Clear sterile tub for a loaded tip carrier; heights from the underside of the carrier's rim.

- Carrier rim: 112 x 85 mm, to be supported from below. Its skirt and ribs, 107.2 x 75 mm, reach 6.2 mm down.
- Tips: points 34 mm down, over 99 x 63 mm, to hang at least 1.5 mm clear. Mouths 23.5 mm up, to stay below the lid.
- Two lifting tabs, mid long sides: 20.5 mm wide, 89.6 mm across both, from 3 mm down to 10.5 mm up. Each needs 12 mm of room for a gloved finger.
- Lid: flat 144 x 137 mm sheet, heat sealed in a band at least 5 mm wide, its corners left loose.
- Label: flat place for 38 x 12.5 mm on the front.
- Load 54 g; irradiated closed; 4 to 40 °C.
- Empty tubs must stack without wedging.
- 500,000 a year.

The tub must be clear, light and exact at two faces: the carrier's ledge and the seal. PETG sheet thermoformed over a raised tool gives both, because those faces touch the tool. The mean wall is 0.4 mm.

Apart from the lugs, the tub only widens from floor to flange, with 3° of draft, so the part releases. The lugs undercut the tool by about 2.5 mm at each side, so they must be formed on pieces that draw inwards by 3 mm before the tub comes off. The well leaves 2.0 mm under the points. Above it, the ledge carries the rim, mostly beside the long walls near the corners. Scoops give about 14.5 mm in front of each tab at grip height.

The flange bows out round the scoops to keep 6.1 mm of flat seal, and narrows to the ends so that the lid's corners stay loose. A 1.2 mm step stiffens its edge.

Four dovetail lugs have feet 17 mm wide below openings of 11 mm. A foot therefore stands on the next tub's flange and holds the tubs 10.5 mm apart, with 0.13 mm between walls.

CAD program (CadQuery, mm):

```python
"""Blister. Its origin is on the bench, in the middle under the feet; the underside of the carrier's rim lies at z = 38.4."""

import cadquery as cq
from math import cos, radians, tan

HEIGHT, BLISTER_DRAFT = 63, 3
WALL, LIP_R = 0.4, 0.5
FLANGE_L, FLANGE_END_W, FLANGE_R = 131, 99, 12  # the seal is 6 or more wide all round
BOW_Y, BOW_R = 69, 45  # the flange bows out round the scoops
STEP_H, STEP_W, STEP_DRAFT = 1.2, 1.2, 15  # a step stiffens its edge
FOOT_L, FOOT_W, FOOT_H, FOOT_PITCH = 27, 66, 2, 31.5
WELL_L, WELL_W, WELL_R = 106.5, 73.5, 4.5
CHAMBER_L, CHAMBER_W, CHAMBER_R, LEDGE_Z = 113.8, 86.8, 6, 38
BAY_L, BAY_W, BAY_X, BAY_Z = 17.5, 89.3, 49.1, 44
RELIEF_L, RELIEF_W, RELIEF_Z = 60, 86.1, 35
PANEL_L, PANEL_W, PANEL_Z = 50.5, 78.6, 29
SCOOP_R, SCOOP_Y, SCOOP_Z = 17.5, 41.5, 34  # 15 of finger room at each tab
LUG_L, LUG_W, LUG_X, LUG_Z, LUG_R, LUG_ANGLE = 17, 93.6, 34.3, 52.5, 0.8, 16
LID_L = 144
LID_W = 137


def drafted(length, width, corner, z, height, angle):
    """A rounded block that narrows as it rises from z, or as it hangs from z if height is negative."""
    outline = cq.Sketch().rect(length, width).vertices().fillet(corner).reset()
    block = cq.Workplane("XY").placeSketch(outline).extrude(abs(height), taper=angle)
    if height < 0:
        block = block.rotate((0, 0, 0), (1, 0, 0), 180)
    return block.translate((0, 0, z))


def flange_outline(grow):
    """A line so far outside the outer edge of the seal; it leaves the lid's four corners free to grip."""
    x, y = FLANGE_L / 2, FLANGE_END_W / 2
    points = [(0, -BOW_Y), (x, -y), (x, y), (0, BOW_Y), (-x, y), (-x, -y)]
    outline = cq.Wire.makePolygon([cq.Vector(px, py, 0) for px, py in points], close=True)
    outline = outline.fillet2D(FLANGE_R, [v for v in outline.Vertices() if abs(v.X) > 1])
    outline = outline.fillet2D(BOW_R, [v for v in outline.Vertices() if abs(v.X) < 1])
    return cq.Workplane("XY", obj=outline).toPending().offset2D(grow)


def stacking_lug(inset):
    """A dovetail through both long walls: its foot stands on the flange of the next empty blister."""
    angle = radians(LUG_ANGLE)
    width = LUG_W - 2 * inset
    foot_z = LUG_Z + inset
    foot_x = LUG_L / 2 - inset * tan(angle) - inset / cos(angle)
    top_x = LUG_L / 2 - (HEIGHT - LUG_Z) * tan(angle) - inset / cos(angle)
    return (
        cq.Workplane("XZ", origin=(0, width / 2, 0))
        .polyline([(-foot_x, foot_z), (foot_x, foot_z), (top_x, HEIGHT), (-top_x, HEIGHT)])
        .close()
        .extrude(width)
        .edges("not >Z")
        .fillet(LUG_R - inset)
    )


def blister_form(inset=0):
    """The outside of the blister as one solid under a slab, or with inset the room inside it."""
    def pocket(length, width, corner, floor, radius):
        depth = HEIGHT - floor - inset
        grow = depth * tan(radians(BLISTER_DRAFT)) - inset
        body = drafted(length + 2 * grow, width + 2 * grow, corner + grow, HEIGHT, -depth, BLISTER_DRAFT)
        return body.faces("<Z").edges().fillet(radius - inset)

    chamber = pocket(CHAMBER_L, CHAMBER_W, CHAMBER_R, LEDGE_Z, 1.2)  # its floor is the carrier's ledge
    scoops = pocket(2 * SCOOP_R, 2 * (SCOOP_Y + SCOOP_R), SCOOP_R - 0.5, SCOOP_Z, 2.5)  # finger scoops
    lug = stacking_lug(inset)
    well = pocket(WELL_L, WELL_W, WELL_R, FOOT_H, 3.5)  # well for the cones
    foot = pocket(FOOT_L, FOOT_W, 5, 0, 1.8)
    relief = pocket(RELIEF_L, RELIEF_W, 3, RELIEF_Z, 2)  # upper step under the tabs
    panel = pocket(PANEL_L, PANEL_W, 2, PANEL_Z, 1)  # lower step under the tabs
    bay = pocket(BAY_L, BAY_W, CHAMBER_R, BAY_Z, 2)  # wider ends

    features = [  # bodies with their places along x, radius that blends them in
        ([(chamber, [0])], 0),
        ([(scoops, [0])], 1.5),
        ([(lug, [-LUG_X, LUG_X])], LIP_R),
        ([(well, [0]), (relief, [0])], LIP_R),  # their blends meet in shared corners
        ([(foot, [-FOOT_PITCH, 0, FOOT_PITCH])], LIP_R),
        ([(panel, [0]), (bay, [-BAY_X, BAY_X])], 0),
    ]
    step_z = HEIGHT - WALL - STEP_H + inset

    form = cq.Workplane("XY")
    for group, blend in features:
        bodies = cq.Workplane("XY").newObject(
            [body.val().moved(cq.Location(cq.Vector(x, 0, 0))) for body, places in group for x in places]
        )
        old_edges = [edge for shape in form.vals() + bodies.vals() for edge in shape.Edges()]
        form = form.union(bodies)
        if blend:
            # the edges where the bodies meet the form and each other, below the flange
            seams = cq.Compound.makeCompound(form.val().Edges()).cut(*old_edges).Edges()
            middles = [seam.positionAt(0.5) for seam in seams]
            middles = [middle for middle in middles if middle.z <= step_z]
            form = (
                form.edges()
                .filter(lambda e: any((e.positionAt(0.5) - middle).Length < 0.001 for middle in middles))
                .fillet(blend + inset)
            )

    recess = (
        flange_outline(inset - WALL + STEP_H * tan(radians(STEP_DRAFT)))
        .extrude(STEP_H, taper=STEP_DRAFT)
        .translate((0, 0, step_z))
    )
    slab = (
        cq.Workplane("XY", origin=(0, 0, step_z))
        .box(LID_L + 20, LID_W + 20, 4 - inset, centered=(True, True, False))
        .cut(recess)
    )
    form = form.union(slab)
    under_flange = form.faces("|Z").faces(">Z[-2]").val()
    return form.newObject(under_flange.innerWires()[0].Edges()).fillet(LIP_R + inset)


blister = (
    blister_form()
    .cut(blister_form(WALL))
    .intersect(flange_outline(STEP_W).extrude(HEIGHT + 2).translate((0, 0, -1)))
)

result = blister
```
